- Works inside the spinning, heated cup of a candy floss machine. Air blows sugar up into the cup; the sugar must go out to the wall, and only the air may leave through the lid.
- Datum: the lid's underside, on the axis.
- Cup: 82 mm bore, 16 mm deep.
- A fixed feed pipe with a 10 mm bore ends 10 mm below the datum.
- The lid has six 8 mm vents on a 34 mm circle, and an M4 bolt in the middle that reaches 5 mm below the datum.
- Runs at 5,000 rpm and about 190 °C, with sugar and rinse water.
- 200 a year.

Sugar that rises from the pipe would fly straight out of the vents, so I hang a disc between them. The vents reach out to a radius of 21 mm; the disc, 46 mm across, covers them by 2 mm. It spins with the lid and flings grains and water to the wall, 18 mm away.

The air turns back over the rim. A 3 mm gap under the lid gives 434 mm² there, against 302 mm² in the vents, so the disc doesn't throttle them. Below it, 5 mm stay free over the pipe's mouth.

Disc and boss are turned in one piece from 6061, which keeps it round and balanced at 5,000 rpm. The disc is 2 mm thick and the boss 16 mm across, clear of the vents. An M4 thread through all 5 mm takes the lid's bolt. Anodising protects it against washing.

The model, in CadQuery:

```python
"""Deflector. Flings sugar and rinse water out to the cup's wall; only the air turns back over it to the vents. The lid's underside lies at z = 142."""

import cadquery as cq

CUP_Z = 120
CUP_HIGH = 22
DEFLECTOR_D, DEFLECTOR_T, DEFLECTOR_GAP = 46, 2, 3

LID_Z = CUP_Z + CUP_HIGH
DEFLECTOR_Z = LID_Z - DEFLECTOR_GAP - DEFLECTOR_T
DEFLECTOR_PROFILE = [(0, DEFLECTOR_Z), (DEFLECTOR_D / 2, DEFLECTOR_Z), (DEFLECTOR_D / 2, LID_Z - DEFLECTOR_GAP), (8, LID_Z - DEFLECTOR_GAP), (8, LID_Z), (0, LID_Z)]

result = (
    cq.Workplane("XZ")
    .polyline(DEFLECTOR_PROFILE)
    .close()
    .revolve(360, (0, 0, 0), (0, 1, 0))
    .faces(">Z")
    .workplane(origin=(0, 0, LID_Z))
    .hole(4)
)
```
